A sliding block is guided by a main rod and needs a second one to stop it from rotating. That second rod is your part. It lies parallel to the main rod, 23 mm away, and passes through one bush in the block, 6 mm bore and 10 mm long. Both rods end in the same two caps, 124 mm apart; the main rod already fixes that distance. For this rod each cap has a 6 mm bore with 10 mm of depth to use, and an M3 set screw in the middle of that depth. The block pushes sideways on the rod with up to 6 N, anywhere between the caps, and the rod should give no more than 0.03 mm. It is exposed to saline. Two per instrument makes 600 a year.

A straight length of ground 316 stainless bar does this job. Hardened 420 is common for guide rods, but saline pits it, and a pitted rod wears its bush; at 6 N the bush does not need a hardened rod. The main rod spaces the caps, so this one needs no shoulders: it is 5.97 mm in diameter from end to end and 144 mm long, filling 10 mm of each cap.

The worst push is at mid-span. Treated as simply supported, the rod in 316 bends 6 x 124³ / (48 x 193,000 x 62) = 0.020 mm.

The only features are 0.3 mm end chamfers, which lead it into the bush, and two grooves 3.2 mm wide and 5 mm across the floor, 5 mm from the ends. The set screws land in them, so their burrs cannot jam the rod in its caps.

The model, in FreeCAD:

```python
"""Thin rod, ground 316 stainless steel."""

import FreeCAD as App
import Part
from FreeCAD import Vector

PLAY = 0.03
CAP_T = 10
SPAN = 124
THIN_D = 6
ROD_GROOVE_D, ROD_GROOVE_W = 5, 3.2  # for the set screws in the caps

rod = Part.makeCylinder(
    (THIN_D - PLAY) / 2, SPAN + 2 * CAP_T, Vector(0, 0, -SPAN - CAP_T)
)
ends = [e for e in rod.Edges if isinstance(e.Curve, Part.Circle)]
rod = rod.makeChamfer(0.3, ends)

for z in (-SPAN - CAP_T / 2, CAP_T / 2):
    base = Vector(0, 0, z - ROD_GROOVE_W / 2)
    groove = Part.makeCylinder(ROD_GROOVE_D / 2 + 1, ROD_GROOVE_W, base).cut(
        Part.makeCylinder(ROD_GROOVE_D / 2, ROD_GROOVE_W, base)
    )
    rod = rod.cut(groove)

result = rod
Part.show(result)
```
